On the outer side of a white toy robot's left thigh sits a red armour plate. Positions count from the hip axis; heights stand above the leg's middle plane.

- The thigh's surface is a smooth dome. Its crest is 16.0 mm high at 27 below the hip, 13.8 at 15 below, 11.6 at 5 below and 8.6 at 6 above. Its front and rear edges lie at -27 and 16.6, -22.8 and 16.2, -18.3 and 14.6, and -11.5 and 10.7 (front is minus).
- The thigh has two holes, 3.0 mm across at the mouth and 4.2 deep: 4 ahead and 23 below, and 2 ahead and 7.5 below. They run square to the middle plane.
- A round knee disc begins 33 below the hip.
- The plate should stand clearly proud, with a stepped face, and its colour must not rub off.
- It is fitted once and never removed; small fingers will pull at it.
- 100,000 a year.

The colour has to last, so it goes through the whole piece: red ABS, moulded, and cemented to the thigh.

The underside follows the dome with 0.05 mm for cement, so no edge stands off for fingers to lift. Two pegs, 2.75 mm thick, reach 3.8 mm into the holes. Two of them fix both place and angle. They run square to the leg's middle plane, as the holes do, so the mould opens in that direction without slides.

The plate is 25 mm wide and 36 mm tall, and tapers upwards with the thigh. Its lower edge stays 3 mm above the knee disc. The border stands 2.0 mm above the thigh. From 1.8 mm inside the edge, the field rises to 3.2 mm, which makes the step.

The gate is at the upper edge.

The part in build123d (millimetres):

```python
"""Left thigh panel. The hip axis lies at x = 0, y = 127; x (u) runs toward the back, y (v) upward, and z (w) is the height above the leg's middle plane, where the seam is."""

import functools
import math
from bisect import bisect
from itertools import accumulate
from build123d import *

THRU = -1
DRAFT = 1.5
PIN_DRAFT = 0.7
SEAM_DRAFT = 2.5
PLAY = 0.25
BOND = 0.05
THIGH_ROWS = [(86.5, -26.3, 15, 15.4, 20.4, -3, 0.35, 0.4), (89.3, -27.8, 16.2, 16.8, 21.8, -3, 0.35, 0.4), (100, -27, 16.6, 16, 21.8, -3, 0.35, 0.4), (112, -22.8, 16.2, 13.8, 21.5, -2, 0.35, 0.4),
              (122, -18.3, 14.6, 11.6, 20.5, -1, 0.35, 0.4), (128, -15, 13, 10.2, 19.5, 0, 0.35, 0.4), (133, -11.5, 10.7, 8.6, 18.5, 0, 0.35, 0.4), (136.5, -7.7, 7.3, 6.4, 17, 0, 0.35, 0.4), (138.7, -3, 3, 3, 15, 0, 0.35, 0.4)]
THIGH_PANEL, PANEL_RAISE = [(-15, 97, 2), (7, 97, 2), (9, 101, 2), (6.5, 130, 2), (3.5, 133.3, 2), (-4, 133.3, 2), (-7.5, 130, 2), (-17, 101, 2)], 3.2
PANEL_PEGS = [(-4, 104), (-2, 119.5)]
PEG_D = 3


def tan(degrees):
    return math.tan(math.radians(degrees))


def contour(outline, w=0.0, inset=0.0):
    """The outline as a wire at height w, moved inward by inset."""
    if sum(a[0] * b[1] - b[0] * a[1] for a, b in zip(outline, outline[1:] + outline[:1])) < 0:
        outline = outline[::-1]
    count, given = len(outline), [Vector(p[0], p[1], w) for p in outline]
    marks = [p[2] if len(p) > 2 else 0 for p in outline]
    ways = [(given[(k + 1) % count] - given[k]).normalized() for k in range(count)]
    points = [p + Vector(0, 0, 1).cross(ways[k - 1] + ways[k]) * (inset / (1 + ways[k - 1].dot(ways[k]))) for k, p in enumerate(given)]
    turns = [math.atan2(ways[k - 1].cross(ways[k]).Z, ways[k - 1].dot(ways[k])) for k in range(count)]
    legs = [max(r - math.copysign(1, t) * inset, 0.2) * math.tan(abs(t) / 2) if r > 0 else 0 for r, t in zip(marks, turns)]
    fits = [min(1, ((points[(k + 1) % count] - points[k]).length - 0.05) / (legs[k] + legs[(k + 1) % count] or 1e-9)) for k in range(count)]
    legs = [leg * min(fits[k - 1], fits[k]) for k, leg in enumerate(legs)]
    first = next(k for k in range(count) if marks[k] != THRU)
    edges, run = [], [points[first] + ways[first] * legs[first]]
    for k in [(first + step) % count for step in range(1, count + 1)]:
        run.append(points[k] - ways[k - 1] * legs[k])
        if marks[k] != THRU:
            edges.append(Edge.make_line(*run) if len(run) == 2 else Edge.make_spline(run))
            if legs[k]:
                edges.append(Edge.make_tangent_arc(run[-1], ways[k - 1], points[k] + ways[k] * legs[k]))
            run = [points[k] + ways[k] * legs[k]]
    return Wire(edges)


def pad(outline, *levels, smooth=False):
    """A solid through levels (w, inset) of one outline."""
    return Solid.make_loft([contour(outline, w, inset) for w, inset in levels], ruled=not smooth)


def slab(outline, w0, w1, draft=DRAFT, inset=0.0):
    """A prism that has its outline at w0 and narrows toward w1; a negative draft widens it."""
    if not draft:
        return Solid.extrude(Face(contour(outline, w0, inset)), (0, 0, w1 - w0))
    return pad(outline, (w0, inset), (w1, inset + abs(w1 - w0) * tan(draft)))


def peg(at, d, w0, w1, draft=PIN_DRAFT):
    """A round pin or hole, d across at w0, that narrows toward w1; a negative draft widens it."""
    plane = Plane((at[0], at[1], w0), x_dir=(0.6, 0.8, 0), z_dir=(0, 0, w1 - w0))
    if not draft:
        return Solid.make_cylinder(d / 2, abs(w1 - w0), plane)
    return Solid.make_cone(d / 2, d / 2 - abs(w1 - w0) * tan(draft), abs(w1 - w0), plane)


def flowing(rows):
    """The row at any v, on curves that pass through the given rows and never overshoot them."""
    rates = [[(q - p) / (b[0] - a[0]) for p, q in zip(a, b)] for a, b in zip(rows, rows[1:])]
    slopes = [rates[0], *([2 * p * q / (p + q) if p * q > 0 else 0 for p, q in zip(a, b)] for a, b in zip(rates, rates[1:])), rates[-1]]

    def row(v):
        k = min(max(bisect([r[0] for r in rows], v) - 1, 0), len(rows) - 2)
        h = rows[k + 1][0] - rows[k][0]
        t = min(max((v - rows[k][0]) / h, 0), 1)
        return [(1 + 2 * t) * (1 - t) ** 2 * a + t * (1 - t) ** 2 * h * p + t * t * (3 - 2 * t) * b + t * t * (t - 1) * h * q for a, b, p, q in zip(rows[k], rows[k + 1], slopes[k], slopes[k + 1])]
    return row


def straight(rows):
    """The row at any v, on straight lines between the given rows."""
    def row(v):
        k = min(max(bisect([r[0] for r in rows], v) - 1, 0), len(rows) - 2)
        t = min(max((v - rows[k][0]) / (rows[k + 1][0] - rows[k][0]), 0), 1)
        return [a + (b - a) * t for a, b in zip(rows[k], rows[k + 1])]
    return row


def inward(row, v, wall):
    """The row at v of the surface that lies wall inside (outside, if negative) the given one."""
    near = [(row(v + wall * math.sin(k * math.pi / 40)), wall * math.cos(k * math.pi / 40)) for k in range(-20, 21)]
    most, least = (max, min) if wall >= 0 else (min, max)
    return v, most(r[1] + d for r, d in near), least(r[2] - d for r, d in near), least(r[3] - d for r, d in near), *row(v)[4:]


ROUND_QUARTER = [(1, 0), (1, 0.15), (0.932, 0.449), (0.645, 0.808), (0.23, 1.004)]
SQUARE_QUARTER = [(1, 0), (1, 0.3), (1, 0.8), (0.88, 1), (0.35, 1)]


def arch(row, tilt, facets):
    """The points of a half section, from seam to seam; it leans in from the seam, and tilts so that the ends have draft."""
    v, u0, u1, high, crest, *fulls = row
    crest, sides = min(max(crest, u0 + 0.3 * (u1 - u0)), u1 - 0.3 * (u1 - u0)), []
    for end, full in zip((u0, u1), fulls):
        quarter = [(1, 0), (1, full), (full, 1)] if facets else [(a + (c - a) * full, b + (d - b) * full) for (a, b), (c, d) in zip(ROUND_QUARTER, SQUARE_QUARTER)]
        lean = min(tan(SEAM_DRAFT) * high / abs(end - crest), 0.4)
        sides.append([Vector(crest + (end - crest) * a * (1 - lean * b), v + tilt * high * b, high * b) for a, b in quarter])
    return sides[0] + sides[1][::-1]


def body(rows, wall=0.0, past=(None, None), facets=False, creased=False, tilt=(DRAFT, DRAFT)):
    """Half a sculpted link, standing on the seam plane. With wall: the room inside it, which runs out of an end by past."""
    row = straight(rows) if facets or creased else flowing(rows)
    start, end = rows[0][0] + (wall if past[0] is None else -past[0]), rows[-1][0] - (wall if past[1] is None else -past[1])
    if facets or creased:
        levels = [start, *(r[0] for r in rows[1:-1] if start + 0.5 < r[0] < end - 0.5), end]
    else:
        fine = [inward(row, start + (end - start) * k / 120, wall) for k in range(121)]
        run = [0, *accumulate(math.hypot(b[0] - a[0], max(abs(q - p) for p, q in zip(a[1:4], b[1:4]))) for a, b in zip(fine, fine[1:]))]
        count, along = (16 if run[-1] > 20 else 3), straight([(s, r[0]) for s, r in zip(run, fine)])
        levels = [along(run[-1] * k / count)[1] for k in range(count + 1)]
    tilts = straight([(rows[0][0], tan(tilt[0])), (rows[-1][0], -tan(tilt[1]))])
    arches = [arch(inward(row, v, wall), tilts(v)[1], facets) for v in levels]
    if facets:
        strips = [Face.make_bezier_surface([[a[k], a[k + 1]], [b[k], b[k + 1]]]) for a, b in zip(arches, arches[1:]) for k in range(len(a) - 1)]
        flats = [Face(Wire.make_polygon(points)) for points in (arches[0], arches[-1], [a[0] for a in arches] + [a[-1] for a in arches[::-1]])]
        return Solid(Shell(strips + flats)).fix()
    skin = Shell.make_loft([Wire([Edge.make_bspline(a, [0, 0, 0, *range(8), 7, 7, 7], 3)]) for a in arches], ruled=creased)
    seams = [e for e in skin.edges() if (e @ 0.5).Z < 0.001]
    low, *_, high = sorted((e for e in skin.edges() if (e @ 0.5).Z > 0.001), key=lambda e: (e @ 0.5).Y)
    chords = [Edge.make_line(e @ 0, e @ 1) for e in (low, high)]
    return Solid(Shell([*skin.faces(), Face(Wire([low, chords[0]])), Face(Wire([high, chords[1]])), Face(Wire([*seams, *chords]))])).fix()


def side_rows(rows, outer):
    """Rows with an outer and an inner height, for one of the two halves."""
    return [(*r[:3], r[3] if outer else r[4], *r[5:]) for r in rows]


def common(first, second):
    return Compound(list((first & second).solids()))


def height(shape, at):
    """How high the shape's outside stands above a point of the seam plane."""
    return max(p.Z for p, _ in shape.find_intersection_points(Axis((at[0] + 0.03, at[1] + 0.02, 0), (0, 0, 1))))


@functools.cache
def make_left_thigh_panel():
    rows = side_rows(THIGH_ROWS, True)
    thigh = body(rows)
    with BuildPart() as panel:
        add(common(body(rows, -PANEL_RAISE + 1.2), slab(THIGH_PANEL, 3, 25)))
        add(common(body(rows, -PANEL_RAISE), slab(THIGH_PANEL, 3, 25, inset=1.8)))
        add(body(rows, -BOND), mode=Mode.SUBTRACT)
        add([peg(at, PEG_D - PLAY, height(thigh, at) + 1, height(thigh, at) - 3.8) for at in PANEL_PEGS])
    return panel.part


result = make_left_thigh_panel()
```
